Users bolt their linkage to this part, which passes a servo's torque from its output shaft. It works outdoors and must come off for service.

Datum z = 0 lies 0.3 mm above the case's boss, on the shaft's axis. The nickel-plated steel shaft is a 7.99 mm journal up to z = 1.86, then tapers to a spline from z = 2.4 to 6.4, whose grooves run out in the journal down to z = -0.4: 25 involute teeth, module 0.3, pressure angle 25 degrees, shift 0.4, teeth cut 0.02 mm thinner than nominal, 7.7 mm over the tips and 7.0 mm at the root. A plain 6.8 mm nose ends at z = 6.8, with an M3 thread 4 mm deep.

Linkages use M3 screws, four at 90 degrees on circles of 24.5 and 32.5 mm.

Peak torque is 9.8 N m, and a single push rod on the larger circle may take all of it, which is 603 N sideways. Quantity: 1,000 a year.

A round disc suits both screw circles and can be turned. It is 37 mm across and 3.3 mm thick, so each M3 thread is longer than its diameter. The outer holes keep 0.75 mm to the rim.

The 15 mm hub has two fits. Its mouth, 8.02 mm, sits on the journal and takes the rod's bending. The spline above takes the torque: 9.8 N m / 3.7 mm = 2,650 N over 25 flanks of about 0.3 x 3.5 mm is 100 MPa, which 7075-T6 bears well.

The spline is broached blind. It stops 0.4 mm short of the bore's end. The ring left beside the shaft's nose is only 0.15 mm wide and holds 1.3 mm³, against some 20 mm³ of chips, so the bore is cut clear again at 7.1 mm, to its full depth, and washed out before the horn goes on. A 1 mm web with a 3.2 mm hole closes the bore; a screw and washer clamp it on the shaft's end. The surface is left bare, so corrosion outdoors is to be tested.

The model, in CadQuery:

```python
"""Horn."""

import math
import cadquery as cq

LEAD = 0.3  # lead-in of seats and edge break
FLOAT = 0.1  # how far the mouth runs past the spline's foot
SLIP = 0.02  # the mouth's play over the shaft's nominal 8 mm
HEIGHT = 59.4
COVER_H, MIDDLE_H = 5, 32
Z_BASE = 0.6
Z_LOW = Z_BASE + COVER_H  # the case's lower joint
Z_JOINT = Z_LOW + MIDDLE_H  # the case's upper joint
Z_BOSS = Z_BASE + HEIGHT
PRESSURE_ANGLE, BACKLASH = 20, 0.02  # the spline has its own angle, below; the backlash comes off its tooth thickness
DECK_PLAY = 0.05
Z_DECK_TOP = Z_JOINT - DECK_PLAY
STEP_DEPTH = 0.3
SHAFT_D = 8
FLANGE_T = 1.1
Z_PAIR_TOP = Z_DECK_TOP - STEP_DEPTH + FLANGE_T
SHOULDER_H = 0.25
Z_OUT_GEAR = Z_PAIR_TOP + SHOULDER_H
SPLINE, SPLINE_ANGLE = (0.3, 25, 0.4), 25
SPLINE_D = 7.7
SPLINE_L = 4.4
NOSE_L = 0.4
Z_HORN = Z_BOSS + 0.3
HORN_D, HORN_T, HUB_D, HUB_H = 37, 3.3, 15, 4.5
HORN_CIRCLES, HORN_HOLES = (24.5, 32.5), 4  # output face: M3 on two circles
WEB_T = 1
WEB_HOLE = 3.2
FLANK_PLAY, TIP_PLAY = 0.01, 0.05  # of the spline, a side; the shaft's nickel takes up 0.005


def ring_profile(*points):
    """Half section for a revolve about z, from (radius, z) points."""
    return cq.Workplane("XZ").polyline(points).close()


def seat(d, depth):
    """A bore running up from z = 0, with a lead-in."""
    profile = ring_profile((0, 0), (d / 2 + LEAD, 0), (d / 2, LEAD), (d / 2, depth), (0, depth))
    return profile.revolve(360, (0, 0, 0), (0, 1, 0))


def polar(r, angle):
    return r * math.cos(angle), r * math.sin(angle)


def root_d(gear):
    m, teeth, shift = gear
    return m * (teeth - 2.5 + 2 * shift)


def half_tooth(gear, r, angle=PRESSURE_ANGLE):
    """Half the angle that an involute tooth fills at radius r."""
    m, teeth, shift = gear
    a = math.radians(angle)
    at_r = math.acos(min(1, m * teeth / 2 * math.cos(a) / r))
    thick = m * (math.pi / 2 + 2 * shift * math.tan(a)) - BACKLASH
    return thick / (m * teeth) + (math.tan(a) - a) - (math.tan(at_r) - at_r)


def tooth_ring(teeth, flank, phase=0):
    """Corners of a ring of teeth, from one flank's (radius, half angle) points; the first tooth lies phase pitches from +x."""
    tooth = [(r, -half) for r, half in flank] + [(r, half) for r, half in flank[::-1]]
    return [polar(r, 2 * math.pi * (k + phase) / teeth + half) for k in range(teeth) for r, half in tooth]


def spline_flank(low_d, high_d, play=0):
    radii = [(low_d + (high_d - low_d) * k / 3) / 2 for k in range(4)]
    return [(r, half_tooth(SPLINE, r, SPLINE_ANGLE) + play / r) for r in radii]


def horn_points():
    """The horn's broached hole, which slides on the spline."""
    return tooth_ring(SPLINE[1], spline_flank(HORN_BORE, SPLINE_D + 2 * TIP_PLAY, FLANK_PLAY), phase=0.5)


HORN_H = HUB_H + HORN_T
SHAFT_TOP = Z_HORN + HORN_H - WEB_T - Z_OUT_GEAR
SPLINE_FOOT = SHAFT_TOP - SPLINE_L
PILOT_D, PILOT_DEPTH = SHAFT_D + SLIP, Z_OUT_GEAR + SPLINE_FOOT + FLOAT - Z_HORN  # the hub sits on the journal, which takes a push rod's bending
HORN_BORE, HORN_BORE_DEPTH = round(root_d(SPLINE) + 2 * TIP_PLAY, 1), HORN_H - WEB_T
BROACH_DEPTH = HORN_BORE_DEPTH - NOSE_L  # short of the bore's end, so that the chips can be cut clear

hub, rim = HUB_D / 2, HORN_D / 2
horn = (
    ring_profile((0, 0), (hub - LEAD, 0), (hub, LEAD), (hub, HUB_H), (rim - LEAD, HUB_H), (rim, HUB_H + LEAD), (rim, HORN_H - LEAD), (rim - LEAD, HORN_H), (0, HORN_H))
    .revolve(360, (0, 0, 0), (0, 1, 0))
    .cut(seat(PILOT_D, PILOT_DEPTH))
    .cut(cq.Workplane("XY").polyline(horn_points()).close().extrude(BROACH_DEPTH))
    .cut(cq.Workplane("XY").circle(HORN_BORE / 2).extrude(HORN_BORE_DEPTH))
    .cut(cq.Workplane("XY").circle(WEB_HOLE / 2).extrude(HORN_H))
)
for circle in HORN_CIRCLES:
    horn = horn.cut(
        cq.Workplane("XY", origin=(0, 0, HUB_H))
        .polarArray(circle / 2, 0, 360, HORN_HOLES)
        .circle(3 / 2)
        .extrude(HORN_T)
    )

result = horn
```
